Design the shaft that takes drive from a differential to the left wheel of a pool robot. All distances are from its inner end.

- 0 to 8.4 mm: a sun gear with an 8.1 mm D bore, flat 2.55 mm from the centre.
- 8.7 to 23.7 mm: a hub of 8.2 mm bore that turns on the shaft. A DIN 6799 size 6 clip must stand just behind it.
- 25 to 37 mm and 254 to 266 mm: plastic bushes, 8.2 mm bore.
- 271 to 295 mm: the wheel's 8.04 mm D bore, flat 3.02 mm from the centre. An M4 screw enters the shaft's end by 8 mm to hold the wheel.

It carries up to 1 N m. When the robot is set down at the poolside, the wheel pushes up with 60 N at 298 mm. It runs in chlorinated water and sand. We need 20,000 a year.

The worst bending comes at the poolside, not in the pool. From the middle of the outer bush to the tyre is 38 mm, so 60 N gives 2.3 N m. On 8 mm that is 46 MPa, which 316 stainless takes easily. I choose 316 for the chlorinated water.

The shaft stays 8 mm over its whole 295.1 mm, so it can be made from bar with little turning, and slides through hub and bushes from one end. Both ends have a 0.4 mm chamfer.

The clip's groove, 6 mm across and 0.75 mm wide, begins at 23.9 mm, 0.2 mm behind the hub. It is the weakest section in torsion, with 24 MPa at 1 N m.

Two milled flats pass the torque on: one 9 mm long for the sun gear, one 24 mm long for the wheel. Both face the same way, so one clamping serves for both. The outer end is drilled 14 mm deep, with M4 thread for 11 mm.

The part in CadQuery (millimetres):

```python
"""Long shaft."""

import cadquery as cq

PLAY = 0.3  # between mouldings that slip together
SHAFT_D, SHAFT_END, SHAFT_FLAT, SHAFT_FLAT_L, SHAFT_CHAMFER = 8, 222, 3, 24, 0.4
END_THREAD_D, END_THREAD_L, END_HOLE_L = 4, 11, 14
SUN_FLAT, SUN_FLAT_L, SHAFT_GAP = 2.5, 9, 1.2  # the half shafts' inner ends
SHAFT_GROOVE_D = 6
E_GROOVE_W = 0.75
DRIVE_X = 40
PLANET_L = 18
DIFF_W = PLANET_L + 2 * PLAY
DIFF_HUB_L = 15
SEAT_Z = -42
SHIM_T = 1
HUB_Z = SEAT_Z - SHIM_T


def pad(x0, x1, y0, y1, z0, z1):
    """A rectangular boss or pocket."""
    return cq.Workplane("XY", origin=(x0, y0, z0)).box(x1 - x0, y1 - y0, z1 - z0, centered=False)


def spun(*corners):
    """Revolves (x, r) corners about the shaft's axis."""
    return cq.Workplane("XY").polyline(corners).close().revolve(360, (0, 0, 0), (1, 0, 0))


GEAR_X = DRIVE_X - HUB_Z
DIFF_X = GEAR_X - DIFF_W / 2
GROOVE_X = (DIFF_W - SHAFT_GAP) / 2 + DIFF_HUB_L + 0.2  # from a half shaft's inner end to its clip
length = SHAFT_END + DIFF_X - SHAFT_GAP / 2

shaft = cq.Workplane("YZ").circle(SHAFT_D / 2).extrude(length).edges("%CIRCLE").chamfer(SHAFT_CHAMFER)
shaft = shaft.cut(pad(-1, SUN_FLAT_L, -5, 5, SUN_FLAT, 5))
shaft = shaft.cut(pad(length - SHAFT_FLAT_L, length + 1, -5, 5, SHAFT_FLAT, 5))
shaft = shaft.cut(
    spun(
        (GROOVE_X, SHAFT_GROOVE_D / 2),
        (GROOVE_X, SHAFT_D),
        (GROOVE_X + E_GROOVE_W, SHAFT_D),
        (GROOVE_X + E_GROOVE_W, SHAFT_GROOVE_D / 2),
    )
)
r, core = END_THREAD_D / 2, END_THREAD_D / 2 - 0.35  # M4
shaft = shaft.cut(
    spun(
        (length, 0),
        (length, r),
        (length - END_THREAD_L, r),
        (length - END_THREAD_L, core),
        (length - END_HOLE_L, core),
        (length - END_HOLE_L - 1, 0),
    )
)

result = shaft
```
